Lower half of a removable quadcopter battery, 50,000 a year. Pupils handle it, so it must resist flame and stay shut.

The pack slides nose first into a bay 28.4 wide and 12.4 high, against a stop; the hull's tail is 55.9 behind the stop. The bay's floor is 0.9 thick and has a sprung tongue with an eye 2.6 wide, from 49.5 to 52.2 behind the stop. The tongue yields 0.7 under about 2.4 N. Behind it, a notch in the hull's tail, 3.2 wide and 1.2 deep below the bay's floor, lets in what stands out under the pack. The pack should go in under 5 N and need at least 5 N to come out.

Inside lie a pouch cell, 25 x 48 x 9.4, which needs 0.7 to swell, and an upright protection board, 25.6 x 9.9 x 1.0, its rear face 4.3 behind the stop. The board's socket, 7.4 x 4, faces forward at mid-height, 8.2 left of the middle. The upper half closes at mid-height and must never be opened.

The cell, its swelling, a little tape and two 1 mm walls make the pack 12.2 high, so this half is 6.1 deep, 28 wide and 55.8 long. PC-ABS of grade V0 resists flame and welds well.

The halves are welded ultrasonically. A ridge on the rim, 0.4 wide and 0.3 high, melts into the upper half. Inside it a lip, 0.8 high, locates that half and keeps the melt away from the pouch. Both stop at the socket's opening. Until the ridge melts, the upper half rests on it, so the lip reaches 0.8 - 0.3 = 0.5 into that half. A lip of 0.4 would reach only 0.1, which a slightly bowed rim can lose. The upper half's designer is asked for a rebate 0.9 deep, which leaves 0.1 over the lip when the rims meet.

A tooth under the floor, 2 wide and 0.9 deep, drops into the tongue's eye. Its leading ramp is 30° and its trailing one 58°. With a friction angle of about 15°, the pack goes in with 2.4 × tan 45° = 2.4 N and comes out with 2.4 × tan 73° = 7.9 N, besides the contacts and about 0.6 N of rubbing on the bay's roof.

Ribs on the side walls form slots for the protection board. The floor's inner edge is rounded by 0.5 and the outer by 1.5, so the wall stays even.

The model, in build123d:

```python
"""Battery tray, the pack's lower half, where it sits in the quadcopter.

The nose points to -y, the left flank to +x, and z is up. The bay's stop is at y = -18.9 and its floor at z = 20.5.
What is written for side > 0, with the pull tab, belongs to the upper half.
"""

from math import cos, radians, sin, tan
from build123d import *

DRAFT = 0.6  # on deep walls
RIB_DRAFT = 1.0
BAY_Z = 20.5
CATCH_Y, CATCH_W, CATCH_H, CATCH_LAND = 33.3, 2, 0.9, 0.4  # the pack's tooth, which ends at CATCH_Y
CATCH_IN, CATCH_OUT = 30, 58  # its two ramps
CATCH_BACK = CATCH_Y - CATCH_H / tan(radians(CATCH_OUT))
CATCH_FRONT = CATCH_BACK - CATCH_LAND - CATCH_H / tan(radians(CATCH_IN))
CELL_T = 9.4
CELL_ROOM = 0.8
PACK_HW, PACK_Y, PACK_WALL, PACK_R = 14, (-18.8, 37), 1, (1.7, 3.5)
PACK_FILLET = 0.5  # between floor and walls; the outside is rounded with one wall more
PACK_H = CELL_T + CELL_ROOM + 2 * PACK_WALL
PACK_SPLIT = BAY_Z + PACK_H / 2
LIP_T, LIP_H, LIP_PLAY = 0.4, 0.8, 0.05  # the tray's inner lip locates the lid, even while that still rests on the ridge, and keeps the weld's flash from the pouch
RIDGE_W, RIDGE_H = 0.4, 0.3  # the energy director, outside the lip
GRIP_HW, GRIP_L, GRIP_T = 6, 4, 1.2  # the tab that the pack is pulled out by
PCM_Y = -14.6
PCM_T = 1.0
PLUG_X = 8.2
PLUG_W = 7.4
PLUG_H = 4


def lean(height, angle=DRAFT):
    return abs(height) * tan(radians(angle))


def polar(r, angle, centre=(0, 0)):
    return (centre[0] + r * cos(radians(angle)), centre[1] + r * sin(radians(angle)))


def outline(z, hw, y0, y1, r0, r1):
    """A level outline with round corners, r0 in front and r1 behind."""
    edges, corners = [], [((hw - r0, y0 + r0), r0, -90), ((hw - r1, y1 - r1), r1, 0), ((r1 - hw, y1 - r1), r1, 90), ((r0 - hw, y0 + r0), r0, 180)]
    for (c, r, a), (c2, r2, a2) in zip(corners, corners[1:] + corners[:1]):
        edges.append(Edge.make_three_point_arc(*[(*polar(r, a + k, c), z) for k in (0, 45, 90)]))
        edges.append(Edge.make_line((*polar(r, a + 90, c), z), (*polar(r2, a2, c2), z)))
    return Wire(edges)


def skin(rows):
    return Solid.make_loft([outline(*row) for row in rows], ruled=len(rows) == 2)


def inset(row, by, z=None):
    return (row[0] if z is None else z, row[1] - by, row[2] + by, row[3] - by, row[4] - by, row[5] - by)


def prism(points, z0, z1, draft=0.0):
    """A polygon that has its size at z0 and leans in by the draft toward z1."""
    pairs = list(zip(points, points[1:] + points[:1]))
    way = 1 if sum(a[0] * b[1] - a[1] * b[0] for a, b in pairs) > 0 else -1
    normals = [Vector(a[1] - b[1], b[0] - a[0]).normalized() * way for a, b in pairs]
    foot = Wire.make_polygon([(*p, z0) for p in points])
    if not draft:
        return Solid.extrude(Face(foot), (0, 0, z1 - z0))
    top = [Vector(*p, z1) + (m + n) * (lean(z1 - z0, draft) / (1 + m.dot(n))) for p, m, n in zip(points, normals[-1:] + normals, normals)]
    return Solid.make_loft([foot, Wire.make_polygon(top)], ruled=True)


def block(x0, x1, y0, y1, z0, z1, draft=0.0):
    return prism([(x0, y0), (x1, y0), (x1, y1), (x0, y1)], z0, z1, draft)


ACROSS = Location(Plane.YZ)  # x, y, z of a feature become the product's y, z, x


def both(shapes):
    return [*shapes, *(s.mirror(Plane.YZ) for s in shapes)]


PACK_RIM = (PACK_SPLIT, PACK_HW, *PACK_Y, *PACK_R)


def pack_mouth(side):
    return block(PLUG_X - PLUG_W / 2 - 0.1, PLUG_X + PLUG_W / 2 + 0.1, PACK_Y[0] - 1, PACK_Y[0] + 2, PACK_SPLIT, PACK_SPLIT + side * (PLUG_H / 2 + 0.1))


def pack_room(side):
    """The hollow of a half and its opening for the socket; in the lid, also the rebate for the tray's lip."""
    deep, rebate = PACK_H / 2 - PACK_WALL, inset(PACK_RIM, PACK_WALL - LIP_T - LIP_PLAY)
    hollow = skin([inset(PACK_RIM, PACK_WALL), inset(PACK_RIM, PACK_WALL + lean(deep), PACK_SPLIT + side * deep)])
    rooms = [hollow.fillet(PACK_FILLET, hollow.edges().group_by(Axis.Z)[-1 if side > 0 else 0]), pack_mouth(side)]
    return rooms + [skin([rebate, inset(rebate, 0.02, PACK_SPLIT + LIP_H + 0.1)])] * (side > 0)


def rim_ring(middle, foot, crest, height):
    """A ring on the tray's rim, so far in from its outside."""
    outer, inner = (skin([inset(PACK_RIM, middle + s * foot / 2), inset(PACK_RIM, middle + s * crest / 2, PACK_SPLIT + height)]) for s in (-1, 1))
    return outer - inner - pack_mouth(1)


side = -1

floor = PACK_SPLIT + side * (PACK_H / 2 - PACK_WALL)
with BuildPart() as half:
    add(skin([PACK_RIM, inset(PACK_RIM, lean(PACK_H / 2), PACK_SPLIT + side * PACK_H / 2)]))
    fillet(half.edges().group_by(Axis.Z)[-1 if side > 0 else 0], PACK_FILLET + PACK_WALL)
    add(pack_room(side), mode=Mode.SUBTRACT)
    inner = PACK_HW - PACK_WALL
    for y in (PCM_Y - PCM_T - 0.1 - PACK_WALL, PCM_Y + 0.1):  # slots for the protection board
        add(both([block(inner - 1, inner + 0.4, y, y + PACK_WALL, floor, PACK_SPLIT + side * 1.5)]))
    if side < 0:
        add(rim_ring(PACK_WALL - LIP_T / 2, LIP_T, LIP_T - 0.04, LIP_H))
        add(rim_ring((PACK_WALL - LIP_T - LIP_PLAY) / 2, RIDGE_W, 0.06, RIDGE_H))  # the energy director, as moulded; the horn melts it into the lid's rim
        # the tooth: its flat ramp presses the tongue down on the way in, and its steep one keeps the pack there until it is pulled
        add(prism([(CATCH_FRONT, BAY_Z), (CATCH_BACK - CATCH_LAND, BAY_Z - CATCH_H), (CATCH_BACK, BAY_Z - CATCH_H), (CATCH_Y, BAY_Z)], -CATCH_W / 2, CATCH_W / 2).moved(ACROSS))
    else:  # a tab for finger and thumb, with a bead at its end
        end = PACK_Y[1] + GRIP_L
        add([prism([(-GRIP_HW, PACK_Y[1] - 0.1), (GRIP_HW, PACK_Y[1] - 0.1), (GRIP_HW - 1, end), (1 - GRIP_HW, end)], PACK_SPLIT, PACK_SPLIT + GRIP_T),
             block(1 - GRIP_HW, GRIP_HW - 1, end - GRIP_T, end, PACK_SPLIT + GRIP_T, PACK_SPLIT + 2 * GRIP_T, RIB_DRAFT)])

result = half.part
```
